Two joints of an industrial arm are driven by 400 W servo motors through an HTD 3M belt, 10 mm wide, and this part passes the motor's torque to the belt with 40 teeth. It sits on a 14 h6 shaft with a flat 0.5 mm deep, which is free from 10.5 to 24 mm in front of the motor's face. Two separate guide rings, 0.8 mm thick with a 33 mm bore, keep the belt on and need a seat at each end. The torque is 1.3 N m continuous and 3.8 N m at peak, in both directions, at up to 6,100 rpm. It must not rock on the shaft, and must come off again for service. 3,000 are needed a year.

Pulley bar in 6061-T6 already has the tooth form, so a lathe only has to part it off, bore it to 14 mm and turn a 33 mm seat, 0.8 mm long, at each end. Once the guide rings are on, the edge of each seat is rolled into its ring to hold it; that bead isn't drawn. The width is 12.6 mm. That leaves 11 mm of teeth, 0.5 mm more than the belt on each side, and ends 0.9 mm short of the shaft's end.

At peak the shaft's surface carries 3.8 / 0.007 = 540 N. Two M5 set screws at mid-width hold it. One bears on the flat and takes the torque; the other, square to it, presses on the round side through a brass pad, 4 mm across and 2 mm thick, and keeps the hub from rocking. Without the pad its point would raise a burr on the shaft, and the pulley would not come off for service. Between bore and tooth grooves there are 10.4 mm of metal, so both screws sink below the belt. Each hole is centred on a groove. Its edges then fall in the next grooves, and no sliver of a tooth is left.

The part in build123d (millimetres):

```python
"""Motor pulley 40. z = 0 is its end toward the motor, 10.5 mm in front of the motor's face; the shaft's flat looks toward +x."""

import cmath
import math
from collections import namedtuple
from build123d import *

CENTRE = (0, 0)
ADD = Mode.ADD
SUBTRACT = Mode.SUBTRACT


class Lobes(list):
    """Circles (u, v, radius), anticlockwise, that a sketch wraps like a belt; a negative radius is a waist."""


def polar(r, angle, centre=CENTRE):
    return centre[0] + r * math.cos(math.radians(angle)), centre[1] + r * math.sin(math.radians(angle))


def circles_of(sketch, inset):
    """Centre and signed radius of each corner of a sketch that is drawn inset further in."""
    if isinstance(sketch, Lobes):
        return [(complex(u, v), r - inset) for u, v, r in sketch]
    points = [complex(*p[:2]) for p in sketch]
    if sum((a.conjugate() * b).imag for a, b in zip(points, points[1:] + points[:1])) < 0:
        return circles_of(sketch[::-1], inset)
    circles = []
    for k, (point, corner) in enumerate(zip(points, sketch)):
        come, go = (d / abs(d) for d in (point - points[k - 1], points[(k + 1) % len(points)] - point))
        side = math.copysign(1, (go / come).imag)
        r = side * max(corner[2] - side * inset, 0.5) if corner[2:] and corner[2] else 0
        circles.append((point + 1j * (come + go) / (1 + (go / come).real) * (inset + r), r))
    return circles


def contour(sketch, inset=0):
    """Start, middle, end and signed radius of the arc at each corner, anticlockwise; straight lines join them."""
    circles = circles_of(sketch, inset)
    if len(circles) == 1:
        r = circles[0][1]
        return [(*(polar(r, start + a, sketch[0]) for a in (0, 45, 90)), r) for start in range(0, 360, 90)]
    ways = []
    for (a, ra), (b, rb) in zip(circles, circles[1:] + circles[:1]):
        ways.append((b - a) / abs(b - a) * cmath.exp(-1j * math.asin(round((rb - ra) / abs(b - a), 12))))
    arcs = []
    for k, (centre, r) in enumerate(circles):
        turn = cmath.phase(ways[k] / ways[k - 1]) % math.copysign(math.tau, r)
        ends = [centre - 1j * r * ways[k - 1] * cmath.exp(1j * turn * share) for share in (0, 0.5, 1)]
        arcs.append((*((p.real, p.imag) for p in ends), r))
    return arcs


def spot(axis, level, point=CENTRE):
    u, v = point[:2]
    return Vector({"X": (level, u, v), "Y": (u, level, v), "Z": (u, v, level)}[axis[-1]])


def on(face, level, point=CENTRE, angle=0):
    """A place on the face that looks along "+X", "-Y" and so on; its x points at angle in that face's sketch."""
    return Location(Plane(spot(face, level, point), spot(face, 0, polar(1, angle)), spot(face, int(face[0] + "1"))))


def face_of(axis, level, sketch, inset=0):
    arcs = [[spot(axis, level, p) for p in arc[:3]] for arc in contour(sketch, inset)]
    edges = []
    for (start, middle, end), (after, _, _) in zip(arcs, arcs[1:] + arcs[:1]):
        if (middle - start).length > 1e-6:
            edges.append(Edge.make_three_point_arc(start, middle, end))
        if (after - end).length > 1e-6:
            edges.append(Edge.make_line(end, after))
    return Face(Wire(edges))


def pad(axis, sketch, a, b, mode=ADD, inset=0):
    """Extrudes a sketch from level a to level b."""
    extrude(face_of(axis, min(a, b), sketch, inset), abs(b - a), dir=spot(axis, 1), mode=mode)


def rods(axis, points, d, a, b, mode=ADD, end_d=None):
    """Cylinders, or cones to end_d, from level a to level b."""
    foot = (Align.CENTER, Align.CENTER, Align.MIN)
    with Locations(*[on(("+" if b > a else "-") + axis[-1], a, p) for p in points]):
        if end_d is None:
            Cylinder(d / 2, abs(b - a), align=foot, mode=mode)
        else:
            Cone(d / 2, end_d / 2, abs(b - a), align=foot, mode=mode)


def turned(profile, mode=ADD):
    """Revolves a sketch of (radius, z) about z."""
    revolve(face_of("Y", 0, profile), Axis.Z, mode=mode)


BELT_PITCH = 3
CORD_LINE = 0.38
MODULE = BELT_PITCH / math.pi
GROOVE_DEPTH, GROOVE_RADIUS, GROOVE_FLANK, TIP_ROUND = 1.28, 0.91, 7, 0.3
FLANGE_THICK = 0.8
FLANGE_SEAT = 2
Pulley = namedtuple("Pulley", "bore width screw screw_length flanged")
PULLEYS = {
    "Motor pulley 40": Pulley(14, 12.6, 5, 6, True),
    "Motor pulley 30": Pulley(8, 8, 4, 6, True),
    "Wrist pulley 25": Pulley(8, 8, 3, 4, True),
    "J1 pulley 64": Pulley(38, 12.6, 5, 6, False),
    "J2 pulley 40": Pulley(14, 12.6, 5, 6, False),
    "J3 pulley 42": Pulley(10, 8, 4, 6, False),
    "J4 pulley 42": Pulley(27, 8, 3, 3, False),
    "J5 pulley 20": Pulley(8, 8, 3, 3, False),
    "J6 pulley 25": Pulley(8, 8, 3, 4, False),
}
SET_SCREWS = (0, 90)  # in each hub: the first bears on the flat; the second, square to it, keeps the hub from rocking


def tip_radius(teeth):
    return round(teeth * MODULE / 2 - CORD_LINE, 2)


def seat_radius(teeth):
    return math.floor(2 * (tip_radius(teeth) - FLANGE_SEAT)) / 2


def teeth_of(name):
    return int(name.split()[-1])


def toothed_outline(teeth):
    """The rim of a pulley, clocked so that the holes of its set screws leave no sliver of a tooth."""
    first = 0.25 * (teeth % 4 == 2)
    tip = tip_radius(teeth)
    root, corner = tip - GROOVE_DEPTH + GROOVE_RADIUS, tip - TIP_ROUND
    half = GROOVE_FLANK + math.degrees(math.asin((GROOVE_RADIUS + TIP_ROUND - root * math.sin(math.radians(GROOVE_FLANK))) / corner))
    groove = [(0, 0, tip), (corner, -half, TIP_ROUND), (root, 0, -GROOVE_RADIUS), (corner, half, TIP_ROUND)]
    return Lobes([(*polar(r, a + (first + k) * 360 / teeth), radius) for k in range(teeth) for r, a, radius in groove])


def pulley_profile(name):
    """Outside and bore of a pulley's turned blank, each from z = 0 up."""
    size, teeth = PULLEYS[name], teeth_of(name)
    tip, seat, bore, top = tip_radius(teeth), seat_radius(teeth), size.bore / 2, size.width
    outside = [(tip, 0), (tip, top)]
    if size.flanged:
        outside = [(seat, 0), (seat, FLANGE_THICK), (tip, FLANGE_THICK), (tip, top - FLANGE_THICK), (seat, top - FLANGE_THICK), (seat, top)]
    return outside, [(bore + 0.3, 0), (bore, 0.3), (bore, top - 0.3), (bore + 0.3, top)]


name = "Motor pulley 40"

size, teeth = PULLEYS[name], teeth_of(name)
rim, inside = FLANGE_THICK * size.flanged, pulley_profile(name)[1]
with BuildPart() as pulley:
    pad("Z", toothed_outline(teeth), rim, size.width - rim)
    if size.flanged:
        rods("Z", [CENTRE], 2 * seat_radius(teeth), 0, size.width)
    turned([(0, 0), *inside, (0, size.width)], SUBTRACT)
    for angle in SET_SCREWS:
        rods("Y" if angle else "X", [(0, size.width / 2)], size.screw, 0, tip_radius(teeth) + 1, SUBTRACT)

result = pulley.part
```
